600 a year, two per robot: the housing that carries a robot arm's shaft in two ball bearings, 10 x 22 x 6.

Datum is the outer face of the shoulder bracket, measured outward along the shaft. The bracket is 4 mm thick, with a 26.2 mm hole on the axis and four 4.5 mm holes on a 38 mm circle, at 45 degrees. The shaft's collar bears on the outer bearing at +33.5, and the servo's coupler on the inner one at -6.

A child may pull sideways at the hand with 100 N, 259 mm from the axis, which puts 25.9 N m of bending into the shaft. The bearings are rated 1,270 N static.

The torso's cover starts 25 mm out and has a 30 mm hole round the axis. Inside it, a sensor's nut comes within 27 mm of the axis. The outer end shows between arm and torso, so it should look dark and finished.

The collar and the coupler fix the bearings' outer faces at +33.5 and -6, so their centres are 33.5 mm apart. The tug then loads each with 25.9 N m/0.0335 m = 770 N, under the 1,270 N rating.

I turn the housing from 6061-T6 bar and anodise it black for the visible nose. The body is 26 mm across. It passes the bracket's hole and leaves 2 mm all round in the cover's. Each end has a seat 22.03 mm wide and 6 deep, which leaves a 2 mm wall. The 0.03 mm of play is for retaining compound, which holds these thin rings without squeezing them out of round. Between the seats the bore narrows to 19.5 and forms both shoulders.

A 4 mm flange, 48 mm across, lies on the bracket and clears the sensor's nut by 3 mm. Beside it the tube sees about 770 N x 26.5 mm/1,180 mm³ = 17 MPa, far below yield.

The part in CadQuery (millimetres):

```python
"""Shoulder housing. Its black nose shows in the gap between arm and torso.
z runs outward along the shaft; the datum, the bracket's outer face, lies at z = -48."""

import cadquery as cq

CLEAR = {2: 2.4, 3: 3.4, 4: 4.5, 5: 5.5, 6: 6.6}
SEAT_PLAY = 0.03  # the thin bearing rings are bonded with retaining compound, which leaves them round
NOSE_Z = -14.5
NOSE_D = 26
BRACKET_Z = -48
HOUSING_END, SHOULDER_FLANGE, FLANGE_T, SHOULDER_PCD = -54, 48, 4, 38
SHOULDER_BEARING = (10, 22, 6)


def round_piece(outside, inside):
    """Revolves an outside and an inside, both given from the bottom up."""
    half = [(d / 2, z) for d, z in outside + inside[::-1]]
    return cq.Workplane("XZ").polyline(half).close().revolve(360, (0, 0), (0, 1))


def housing_profiles(low, top, body, flange, seat, bearing, web):
    """Outside and inside of a flanged housing with a bearing seat in each end; the flange's underside lies at seat."""
    d, w = bearing[1] + SEAT_PLAY, bearing[2]
    outside = [(body - 1, low), (body, low + 0.5), (body, seat), (flange, seat), (flange, seat + FLANGE_T), (body, seat + FLANGE_T), (body, top - 0.5), (body - 1, top)]
    inside = [(d + 0.8, low), (d, low + 0.4), (d, low + w), (web, low + w), (web, top - w), (d, top - w), (d, top - 0.4), (d + 0.8, top)]
    return outside, inside


profiles = housing_profiles(HOUSING_END, NOSE_Z, NOSE_D, SHOULDER_FLANGE, BRACKET_Z, SHOULDER_BEARING, 19.5)

housing = (
    round_piece(*profiles)
    .copyWorkplane(cq.Workplane("XY", origin=(0, 0, BRACKET_Z + FLANGE_T)))
    .polarArray(SHOULDER_PCD / 2, 45, 360, 4)
    .circle(CLEAR[4] / 2)
    .cutBlind(-FLANGE_T)
)

result = housing
```
